A welder must be able to lift the front protective glass out of a laser welding head by hand. Design the drawer that carries it.

Datum: beam axis and the drawer's front face; x back, z up.

- Slot: x −0.1 to 8.1, 25.2 wide, corners R2.6, mouth chamfered 0.6, floor z −9.8; the middle 13 mm goes down to −11.5.
- Lid recess: z 13.5 to 15, 33 wide from x −4.1 to the next lid at 9.1; ahead, 12.2 wide to x −11.
- Thumbscrew: M3 at x −6.5, 1.5 under its head to the lower face of a clip Ø6 × 0.6.
- Glass: 20 × 3.
- Front seal: flange 20 × 0.5, body 18.4 × 0.8, lip 0.4 proud.
- Retainer: quarter-turn, two lugs over Ø21.4, 6 wide, backs at x 6.8.
- Slot seal: 1 mm cord.

Argon at 1 bar presses on the front. Expect spatter dust and gloves. 1,500 a year.

Lid and carrier are one piece, so the thumbscrew lifts the glass directly. It is milled from 6061-T6 and anodised, with the round seat turned.

The carrier is 8 mm thick and 25 mm wide, with 0.1 mm of play each side. The 20.1 mm seat reaches below the slot's main floor, so a narrower foot in the middle closes the ring there.

A 0.8 mm lip holds the seal's flange, and the glass clamps it. Argon pushes with about 27 N (269 mm² × 0.1 MPa) and can move the drawer back, which opens the front gap to 0.2 mm. The seal's lip stands 0.4 mm proud and still closes it.

The retainer's lugs enter through a 7 mm slot from side to side and turn into an undercut, behind 1.2 mm of metal. Round the neck, a groove 0.7 mm deep leaves 0.8 mm for the 1 mm cord, a 20% squeeze with the drawer centred. With the drawer pushed back, the front has 0.9 mm and a 10% squeeze; this seal has only dust to stop. A slot under the lid takes the clip.

The part in FreeCAD (millimetres):

```python
"""Window drawer, with its front face on x = 0 and the beam along the x axis.

BARREL_X, LID_FRONT, LID_SEAM, THUMB_X and WINDOW_X are measured from the head's mirror; WINDOW_X is taken off them.
"""

import FreeCAD as App
import Part
from FreeCAD import Vector
from math import sqrt

TOP = 15
BARREL_X = -60.5
SEAT_D = 20.1
WINDOW_T = 3
LID_T = 1.5
LID_HALF = 14
LID_FRONT = -53.5
LID_SEAM = -40.5
LID_Z = TOP - LID_T
THUMB_X = -56
TONGUE_HALF = 6
DRAWER_HALF = 12.5
SLOT_FLOOR = -11.5
SLOT_R = 2.6
PLAY = 0.1
STEP_Z, STEP_HALF = -9.8, 6.5  # the slot's main floor, and half the width of its deeper middle
NECK_Z = 12.15
NECK_W = 1.3
NECK_T = 0.7
CLIP_T = 0.6
CLIP_ROOM = 6.4
WINDOW_X, THICK, LIP, BORE = -49.5, 8, 0.8, 18.5  # front face, thickness, the lip that the seal's flange lies on, the bore through it
SEAL_FLANGE = 0.5
LUG_D = 21.4
LUG_X = 6.8
Z = Vector(0, 0, 1)


def box(a0, a1, b0, b1, radius=0):
    return [(a0, b0, radius), (a1, b0, radius), (a1, b1, radius), (a0, b1, radius)]


def mirrored(corners):
    return corners + [(a, -b, radius) for a, b, radius in reversed(corners)]


def pad(corners, start, end):
    """Extrudes square corners (x, y, radius) from z = start to z = end."""
    points = [Vector(x, y, start) for x, y, radius in corners]
    arcs = []
    for i, p in enumerate(points):
        radius = corners[i][2]
        back = (points[i - 1] - p).normalize()
        ahead = (points[(i + 1) % len(points)] - p).normalize()
        middle = p + (back + ahead) * (radius * (1 - sqrt(0.5)))
        arcs.append((p + back * radius, middle, p + ahead * radius))
    edges = []
    for i, (first, middle, last) in enumerate(arcs):
        edges.append(Part.Arc(first, middle, last).toShape())
        edges.append(Part.LineSegment(last, arcs[(i + 1) % len(arcs)][0]).toShape())
    return Part.Face(Part.Wire(edges)).extrude(Z * (end - start))


def spin(points):
    """Revolves (x, diameter) points about the x axis."""
    corners = [Vector(x, d / 2, 0) for x, d in points]
    face = Part.Face(Part.makePolygon(corners + corners[:1]))
    return face.revolve(Vector(0, 0, 0), Vector(1, 0, 0), 360)


GLASS_X = LIP + SEAL_FLANGE
RETAINER_X = GLASS_X + WINDOW_T
UNDERCUT = [(RETAINER_X + 0.5, SEAT_D), (RETAINER_X + 0.5, LUG_D + 0.2), (LUG_X, LUG_D + 0.2), (LUG_X, SEAT_D)]
WINDOW_SEAT = [(0, BORE), (LIP, BORE), (LIP, SEAT_D), *UNDERCUT, (THICK, SEAT_D)]
WINDOW_LID = [(x - WINDOW_X, y, r) for x, y, r in mirrored([
    (BARREL_X + 0.3, TONGUE_HALF, 2), (LID_FRONT, TONGUE_HALF, 1.6), (LID_FRONT, LID_HALF, 1), (LID_SEAM - 0.1, LID_HALF, 1)])]

carrier = box(0, THICK, -DRAWER_HALF, DRAWER_HALF, SLOT_R)
foot = box(0, THICK, 2 * PLAY - STEP_HALF, STEP_HALF - 2 * PLAY, SLOT_R)
neck = box(NECK_T, THICK - NECK_T, NECK_T - DRAWER_HALF, DRAWER_HALF - NECK_T, SLOT_R - NECK_T)
neck_start, neck_end = NECK_Z - NECK_W / 2, NECK_Z + NECK_W / 2

drawer = pad(foot, SLOT_FLOOR + PLAY, STEP_Z + PLAY).multiFuse([
    pad(carrier, STEP_Z + PLAY, neck_start),
    pad(neck, neck_start, neck_end),
    pad(carrier, neck_end, LID_Z),
    pad(WINDOW_LID, LID_Z, TOP),
]).removeSplitter()

seat = spin([(0, 0), *WINDOW_SEAT, (THICK, 0)])
thumbscrew = Part.makeCylinder(3.4 / 2, LID_T + 0.5, Vector(THUMB_X - WINDOW_X, 0, TOP), -Z)
lug_entry = Part.makeBox(THICK - LUG_X + 0.2, 2 * (DRAWER_HALF + 3), 7, Vector(LUG_X - 0.2, -DRAWER_HALF - 3, -3.5))
clip_slot = pad(box(BARREL_X - WINDOW_X - 4, THUMB_X - WINDOW_X + CLIP_ROOM / 2, -CLIP_ROOM / 2, CLIP_ROOM / 2, 3.1),
                LID_Z, LID_Z + CLIP_T + 0.1)
for tool in (seat, thumbscrew, lug_entry, clip_slot):
    drawer = drawer.cut(tool)

result = drawer.removeSplitter()
Part.show(result)
```
